- Measures 5 mL ± 5% of acid-preserved water between two ports of a valve; gas at about 2 bar then pushes it out. It must not hold or add organics.
- Datum: the valve's axis at its front face; x to the right, z up.
- Ports: at x −13.5, z −12 and at x 13.5, z 12. They take 3.18 mm tube, 8 mm deep, parallel to the axis. Their nuts stand 5 mm out from the face.
- Other ports: four more on the same circle of 18 mm radius, 60° apart. Their tubes leave parallel to the axis and have turned away about 20 mm out, but the lowest one, at x 3.6, z −17.7, only about 33 mm out.
- Room: a door 86 mm in front of the face.
- The user changes it by undoing the two nuts.
- Laboratory air, 10 to 35 °C.
- 300 a year, besides spares.

Tube that fits the ports, with a 0.5 mm wall, has a bore of 2.175 mm, or 3.715 mm². For 5 mL I need about 1350 mm of it, folded into the space between valve and door. I use stainless 316, which stands the acid and takes up no organics.

A round helix would bring its ends out in the wrong places. I bend a flat coil instead: 16 straights joined by 15 half turns of 12 mm radius. Each half turn is twisted a little against the one before, so the coil steps sideways by 1.8 mm and ends exactly on the opposite port. Straights on the same side are 3.6 mm apart, which leaves 0.4 mm between tubes.

The straights add up to 796 mm and the turns to 565 mm: 1361 mm, or 5.06 mL. That is for the nominal bore: a wall 10% off, as stock tube may have, makes it about 4.6 or 5.5 mL, which misses the 5%. So the tube must be ordered with a bore of 2.11 to 2.21 mm, and a loop from each batch filled with water and weighed: 4.75 to 5.25 g. The rear turns stop 3 mm short of the nuts, and the front ones about 5 mm short of the door.

The model, in OpenSCAD:

```openscad
// Sample loop. x and z are about the valve's axis; y counts from the housing's front edge toward the valve, whose front face is at y = 92.5.

$fn = 96;

BAY_Y = 117;
VALVE_Y = BAY_Y - 0.5;
// 1361 long with a bore of 2.17: 5 mL
LOOP_D = 3.175;
LOOP_WALL = 0.5;
LOOP_R = 12;
LOOP_LEGS = 16;
LOOP_STEP = 1.8;
LOOP_FRONT = VALVE_Y - 92;
LOOP_LEG = 46;
LOOP_END = VALVE_Y - 16;
LOOP_SPAN = sqrt(pow(2 * LOOP_R, 2) - pow(LOOP_STEP, 2));
LOOP_STACK = (LOOP_LEGS - 1) * LOOP_STEP;

SIDES = $fn / 2;       // facets around the tube
BEND_STEPS = 36;       // facets along each half turn
TURN = 2 * asin(LOOP_STEP / (2 * LOOP_R));  // angle between the planes of successive bends

// x and z of each straight of the loop, about the valve's axis.
legs = [for (k = [0 : LOOP_LEGS - 1])
    [k * LOOP_STEP - LOOP_STACK / 2, LOOP_SPAN / 2 * (k % 2 == 1 ? 1 : -1)]];

// Circle of radius r around the tube's centreline, t degrees into the bend from leg k to leg k + 1.
function ring(k, t, r) =
    let (
        way = k % 2 == 1 ? 1 : -1,
        end = k % 2 == 1 ? LOOP_FRONT + LOOP_LEG : LOOP_FRONT,
        mid = (legs[k] + legs[k + 1]) / 2,
        u = (legs[k + 1] - legs[k]) / (2 * LOOP_R),
        out = [-cos(t) * u[0], way * sin(t), -cos(t) * u[1]],
        axis = [-way * u[1], 0, way * u[0]]
    )
    [for (j = [0 : SIDES - 1])
        let (a = 360 * j / SIDES + k * TURN)
        [mid[0], end, mid[1]] + (LOOP_R + r * cos(a)) * out + r * sin(a) * axis];

// The same circle, moved along y to the open end of the tube.
function at_end(points) = [for (p = points) [p[0], LOOP_END, p[2]]];

// All circles of one skin, from the first open end to the last.
function skin(r) = concat(
    [at_end(ring(0, 0, r))],
    [for (k = [0 : LOOP_LEGS - 2], i = [0 : BEND_STEPS]) ring(k, 180 * i / BEND_STEPS, r)],
    [at_end(ring(LOOP_LEGS - 2, 180, r))]
);

// Out along the outer skin, back along the bore.
outer = skin(LOOP_D / 2);
bore = skin(LOOP_D / 2 - LOOP_WALL);
rings = concat(outer, [for (i = [len(bore) - 1 : -1 : 0]) bore[i]]);
count = len(rings);

polyhedron(
    points = [for (c = rings) for (p = c) p],
    faces = [
        for (i = [0 : count - 1], j = [0 : SIDES - 1])
            let (
                i1 = (i + 1) % count,
                j1 = (j + 1) % SIDES,
                a = i * SIDES + j,
                b = i1 * SIDES + j,
                c = i1 * SIDES + j1,
                d = i * SIDES + j1
            )
            for (face = [[a, b, c], [a, c, d]]) face
    ],
    convexity = 10
);
```
